An android's jaw swings on two ball bearings, one on each side of the head. This part holds such a bearing out from the head's side plate. Two per figure, 40 a year.

Start from the side plate's outer face. The plate is 2 mm thick and has a 4.5 mm hole on the jaw's axis; it is reached from inside. The bearing is a 684: bore 4, outside 9, width 4, inner ring 5.6 mm across at its shoulder. From there to the outer ring's rim, which is 7.9 mm across inside, both faces are sunk 0.3 mm. Its inner face must lie 18.4 mm from the plate. The outer ring is glued into the jaw's arm, which swings 18° and begins at the same 18.4 mm. Only the inner ring may be clamped.

The jaw's servo can load one bearing with 80 N across the axis. The jaw has to come off from outside. Dry, indoors.

The bearing's 4 mm bore suggests an M4 screw as the journal, and the plate's hole takes another. So I turn a spacer from aluminium bar, tap it M4 right through and mill two flats on it: one screw from inside holds it to the plate, one from outside clamps the bearing and releases the jaw. The outer screw's 7 mm head overhangs the inner ring, but only where the bearing's face is sunk.

It is 18.4 mm long and 8 mm across. With 80 N at the bearing's middle, 20.4 mm out, the foot sees 1.6 N m. Less the thread, the section has 47 mm³, so the stress is 35 MPa.

An 8 mm end would rub on the bearing's outer ring. The last 3 mm therefore taper to 5.6 mm, the inner ring's own shoulder, and touch nothing that moves. At that neck the lever is under 4 mm and the bending stress about 24 MPa. The clamp weighs more: at 1 N m the outer screw presses on the neck's 12 mm² with some 1.25 kN, which is 104 MPa, and friction still holds the bearing against the 80 N. An M4's usual 3 N m would make it about 310 MPa and crush the neck, since 6061-T6 yields at 276. So the outer screw gets 1 N m. The foot keeps its width, with a small chamfer, to stand square on the plate.

A round stud can't be held: the turn that loosens the outer screw also unscrews the stud from the inner one, and the jaw may not come off from outside. So this one has two flats for a spanner, 7 mm across, from 6 to 11 mm off the plate, and is held by them while either screw is turned. The lever there is at most 14.4 mm and the section has 44 mm³, so the bending stress is 26 MPa, less than at the foot.

The model, in FreeCAD:

```python
"""Jaw stud."""

import FreeCAD as App
import Part
from FreeCAD import Vector

SERVO_H, SERVO_HORN_H = 44, 2.6
PLATE_X, PLATE_T = SERVO_H / 2 + SERVO_HORN_H, 2
JAW_X = 45
JAW_STUD_L = JAW_X - PLATE_X - PLATE_T
JAW_STUD = [(0, 0), (7.4, 0), (8, 0.3), (8, JAW_STUD_L - 3), (5.6, JAW_STUD_L - 1.8), (5.6, JAW_STUD_L), (0, JAW_STUD_L)]
TAP_D = 4

FLATS_W, FLATS_FOOT, FLATS_L = 7, 6, 5  # a spanner holds the stud while its screws are turned


def spin(profile):
    """Revolves a profile of (diameter, z) about z."""
    points = [Vector(d / 2, 0, z) for d, z in profile]
    face = Part.Face(Part.makePolygon(points + points[:1]))
    return face.revolve(Vector(0, 0, 0), Vector(0, 0, 1), 360)


stud = spin(JAW_STUD)
stud = stud.cut(Part.makeCylinder(TAP_D / 2, JAW_STUD_L))
for x in (FLATS_W / 2, -FLATS_W / 2 - 2):
    stud = stud.cut(Part.makeBox(2, 10, FLATS_L, Vector(x, -5, FLATS_FOOT)))

result = stud.removeSplitter()
Part.show(result)
```
